- A gear wheel turns on a steel sleeve only while an overload clutch slips. This part is the bearing between them.
- Gear: bore 24, width 10, fixed to this part.
- Sleeve: 20 outside, turned smooth.
- A friction lining lies against each face of the gear: 1.5 thick, bore 24.4. This part must also centre both linings.
- Each lining may wear by 0.75, and the steel faces beyond them must never touch this part.
- Load: 340 N radial from the gear teeth, at up to 351 rpm, for seconds at a time, in semi-fluid grease.
- Need: 5,000 a year.

Slipping is rare and brief but comes under full tooth load, so I want a plain bearing that forgives poor lubrication. CuSn12 bronze on the steel sleeve does. The pressure is low: 340 / (20 x 11.2) = 1.5 N/mm².

The outside is 24.05 mm, a press fit in the gear. Pressing closes the bore by about 0.05 mm, so I turn it to 20.1 mm and it ends near 20.05 mm, a running fit on the sleeve.

The bush is 11.2 mm long and stands 0.6 mm out of each side of the gear. These ends carry the linings' bores. They lie 0.9 mm below the new lining faces, so 0.15 mm is still left after 0.75 mm of wear.

It is turned from cast tube, bore and outside in one chucking so that they run true, with 0.25 mm chamfers to lead it in.

The part in CadQuery (millimetres):

```python
"""Clutch bush. Pressed into the first gear, which closes its bore by 0.05; its ends centre the linings, and stay below their worn faces."""

import cadquery as cq

CLUTCH_SLEEVE = 20
FIRST_W = 10
BUSH_D = 24
BUSH_PROUD = 0.6

bush = (
    cq.Workplane("XY", origin=(0, 0, -BUSH_PROUD))
    .circle((BUSH_D + 0.05) / 2)
    .circle((CLUTCH_SLEEVE + 0.1) / 2)
    .extrude(FIRST_W + 2 * BUSH_PROUD)
    .edges("%CIRCLE")
    .chamfer(0.25)
)

result = bush
```
